- Movable roof at the outlet of a crimping chamber: it holds the packed tow back with a force set by air.
- Datum: hinge axis; distances toward the outlet, heights from the axis, flap open.
- Upper blade: a socket of 7.1 mm radius across the full width. In its middle is a knuckle 8 mm wide and 4.5 mm in radius, bored for a 4 mm pin. Over the flap its roof lies 7.1 mm above the axis, with a slot 14 mm wide, 31 to 57 mm out, for the push rod and what it drives.
- Side plates 20.1 mm apart.
- Push rod: 44 mm out, 14 mm up; it pushes straight down with 480 N over 9.2 mm. Its fork is 4.2 mm wide with a 4 mm pin. The hinge can shift 3 mm toward the outlet and 1.3 mm away from it against the rod.
- Lower blade: 19.5 mm below the axis at 57 mm out. The flap must not touch it.
- Rest: a lug on the right plate, up to 4 mm wide, top 13 mm below, 65 to 76 mm out.
- Wet, abrasive tow; 40 a year.

The rod gives 480 x 44 = 21 N m, and the tow slides along the underside all day. I take 420 steel, milled, induction hardened and ground.

The nose has a 7 mm radius and fills the socket with 0.1 mm of play, so the tow meets no open hinge. A pocket 8.12 mm wide takes the knuckle. The 0.12 mm of end play keeps the 19.9 mm flap off the side plates, and the pocket has a floor toward the tow.

The underside runs flat to a gate edge 60 mm out. Beyond it the tail is cut back so that it lies flat on the lug when shut, after 12 degrees, with the gate still 0.25 mm off the lower blade.

On top stands a 4 mm lug with a slot 4.1 mm wide and 7 mm between centres. It is tilted 6 degrees, square to the rod at half travel, so the rod is hardly pushed sideways. A small hole holds a pointer.

The model, in CadQuery:

```python
"""Flap. Built about its hinge, standing open; the outlet lies at -y.

FRONT, FLAP_TOP and the names that end in _Y or _Z are counted from the nip of the rolls, not from the hinge.
"""

from math import atan2, cos, degrees, radians, sin
import cadquery as cq

POINT = 0.3  # a drill's point, in diameters
CUTTER_R = 3.2  # inside corners of the small milled pieces
PIN_GRIP = 0.02
FRONT = -140
ROLL_W = 20
REGRIND = 1.3  # a blade follows its reground roll by this much at most
LUG_Z = (-7, -1)
HINGE_Y, HINGE_Z, HINGE_D, KNUCKLE_R, KNUCKLE_W = -64, 12, 4, 4.5, 8
NOSE_R = 7
FORK_W = KNUCKLE_W + 0.12
FORK_END = KNUCKLE_R + 5
FORK_R = 0.5
FORK_FLOOR = KNUCKLE_R + FORK_R  # the knuckle's pocket is closed toward the tow
FLAP_W, FLAP_TOP = ROLL_W - 0.1, 18.5
GATE_L, TAIL_ROOT = 60, 65  # from the hinge to the edge that holds the tow back, and to the tail that lands on the lug
FLAP_Y = -108
LINK_Z, LINK_D, LINK_W, LINK_R, LINK_SLOT = 26, 4, 4, 4.5, 7
FLAP_TRAVEL = 9.2  # of the rod, until the gate stands 0.25 off the lower blade; the air cylinder has stroke to spare, to shut the flap when the rolls stand 4 apart
LINK_ANGLE = degrees(atan2(FLAP_TRAVEL / 2, HINGE_Y - FLAP_Y))  # the slot is square to the rod at half travel, and doesn't push it aside
FLAP_SHUT = 2 * LINK_ANGLE
POINTER_Y = -138.2
POINTER_HOLE = 1.55
POINTER_GRIP = 3
RIGHT = (1, 0, 0)

tip, shut = FRONT - HINGE_Y, radians(FLAP_SHUT)
tail = [(y, (LUG_Z[1] - HINGE_Z - y * sin(shut)) / cos(shut)) for y in (tip, -TAIL_ROOT)]  # lies flat on the lug when shut

flap = (
    cq.Workplane("YZ")
    .moveTo(0, NOSE_R)
    .lineTo(tip, FLAP_TOP - HINGE_Z)
    .lineTo(*tail[0])
    .lineTo(*tail[1])
    .lineTo(-GATE_L, -NOSE_R)
    .lineTo(0, -NOSE_R)
    .threePointArc((NOSE_R, 0), (0, NOSE_R))
    .close()
    .extrude(FLAP_W / 2, both=True)
    .edges(cq.selectors.NearestToPointSelector((0, *tail[1])))
    .fillet(CUTTER_R)
)

tilt = radians(LINK_ANGLE)
link_plane = cq.Plane(
    origin=(0, FLAP_Y - HINGE_Y, LINK_Z - HINGE_Z),
    xDir=(0, cos(tilt), -sin(tilt)),
    normal=RIGHT,
)
link_end = LINK_SLOT / 2 + LINK_R
link = (
    cq.Workplane(link_plane)
    .center(LINK_SLOT / 2 - REGRIND, 0)
    .moveTo(-link_end, -3 * LINK_R)
    .lineTo(link_end, -3 * LINK_R)
    .lineTo(link_end, 0)
    .tangentArcPoint((LINK_SLOT / 2, LINK_R), relative=False)
    .lineTo(-LINK_SLOT / 2, LINK_R)
    .tangentArcPoint((-link_end, 0), relative=False)
    .close()
    .moveTo(0, 0)
    .slot2D(LINK_SLOT + LINK_D + 0.1, LINK_D + 0.1)
    .extrude(LINK_W, both=True)
)
flap = flap.union(link)

# the link's roots
roots = sorted(
    (e for e in flap.edges("|X").vals() if abs(e.Length() - 2 * LINK_W) < 0.01),
    key=lambda e: e.Center().z,
)[:2]
flap = flap.newObject(roots).fillet(CUTTER_R)

# beside the lug
top = cq.Plane(origin=(0, 0, NOSE_R), xDir=RIGHT, normal=(0, tip, FLAP_TOP - HINGE_Z - NOSE_R))
sides = (
    cq.Workplane(top)
    .center(0, FLAP_W / 2)
    .rarray(LINK_W + FLAP_W, 1, 2, 1)
    .rect(FLAP_W, FLAP_W)
    .extrude(-tip)
    .edges(cq.selectors.ParallelDirSelector(top.zDir))
    .fillet(FORK_R)
)
flap = flap.cut(sides)

fork = (
    cq.Workplane("XY", origin=(0, (2 * NOSE_R - FORK_END) / 2, -FORK_FLOOR))
    .rect(FORK_W, 2 * NOSE_R + FORK_END)
    .extrude(FORK_FLOOR + 2 * NOSE_R)
    .edges("|Z")
    .fillet(CUTTER_R)
)
flap = flap.cut(fork)

hinge = cq.Workplane("YZ").circle((HINGE_D - PIN_GRIP) / 2).extrude(FLAP_W / 2, both=True)
flap = flap.cut(hinge)

pointer = (
    cq.Workplane("XZ", origin=(0, POINTER_Y - HINGE_Y, NOSE_R))
    .moveTo(0, 0)
    .lineTo(POINTER_HOLE / 2, 0)
    .lineTo(POINTER_HOLE / 2, -POINTER_GRIP)
    .lineTo(0, -POINTER_GRIP - POINT * POINTER_HOLE)
    .close()
    .revolve(360, (0, 0, 0), (0, 1, 0))
)
flap = flap.cut(pointer)

result = flap
```
